- Hangs one side of a forklift's inner mast stage on its lifting chain.
- Datum: rear edge of the stage's foot plate, 25 mm thick. The part lies on top of it.
- Two M12 threads in the foot plate, 20 and 52 mm ahead of the edge, in line with the chain.
- Chain anchor: an M16 stud, upright, 45 mm behind the edge, with a nut under the part.
- The stage is lowered into the mast past a cross-tie that begins 5 mm behind the edge. The part can only be in place after that.
- Pull: 8 kN upward with the pump at its relief pressure.
- People may stand near a raised load, so keep the stress under half of yield.
- 200 a year.

The cross-tie rules out a welded arm, so this is a separate strap that is screwed on once the stage is down. It is laser-cut from S355 plate, 140 x 46 x 25 mm, drilled in a jig and painted.

The chain pulls the strap's rear end up, so the foot plate's edge gives no support and the rear screw is the critical place. Bending there is 8 kN x 65 mm = 520 Nm. Less the 13.5 mm hole, the section has 3,390 mm³, which gives 153 MPa, under half of the 345 that S355 yields at in this thickness.

The strap runs 20 mm past the front screw and bears on that end. The rear M12 then holds 8 kN x 117 / 52 = 18 kN, well within a 12.9 screw. The 17.5 mm hole for the anchor has 14 mm of steel on either side.

CAD program (FreeCAD, mm):

```python
"""Chain lug. The origin lies on top of the foot plate, in line with the chain and 150 mm ahead of the plate's rear edge; +x points to the rear, +z up."""

import FreeCAD as App
import Part
from FreeCAD import Vector

Z = Vector(0, 0, 1)
CHAIN_X = 195
LUG_HALF = 23
CHAIN_LUG_T = 25
CHAIN_LUG_X = 78
CHAIN_LUG_BOLTS = (98, 130)

FREE = {3: 3.4, 4: 4.5, 5: 5.5, 6: 6.6, 8: 9, 10: 11, 12: 13.5, 16: 17.5}


def clear(at, along, thread, wall):
    """A clearance hole through a wall."""
    return Part.makeCylinder(FREE[thread] / 2, wall + 2, Vector(*at) - along, along)


LUG_BOLT_HOLES = [clear((x, 0, CHAIN_LUG_T), -Z, 12, CHAIN_LUG_T) for x in CHAIN_LUG_BOLTS]
CHAIN_LUG_HOLES = [*LUG_BOLT_HOLES, clear((CHAIN_X, 0, CHAIN_LUG_T), -Z, 16, CHAIN_LUG_T)]
start = CHAIN_LUG_X
end = CHAIN_X + LUG_HALF
thickness = CHAIN_LUG_T
holes = CHAIN_LUG_HOLES

part = Part.makeBox(end - start, 2 * LUG_HALF, thickness, Vector(start, -LUG_HALF, 0))
rear_corners = [
    e for e in part.Edges
    if abs(e.CenterOfMass.x - end) < 0.01 and abs(e.CenterOfMass.z - thickness / 2) < 0.01
]
part = part.makeFillet(LUG_HALF - 5, rear_corners)
part = part.cut(holes)

result = part
Part.show(result)
```
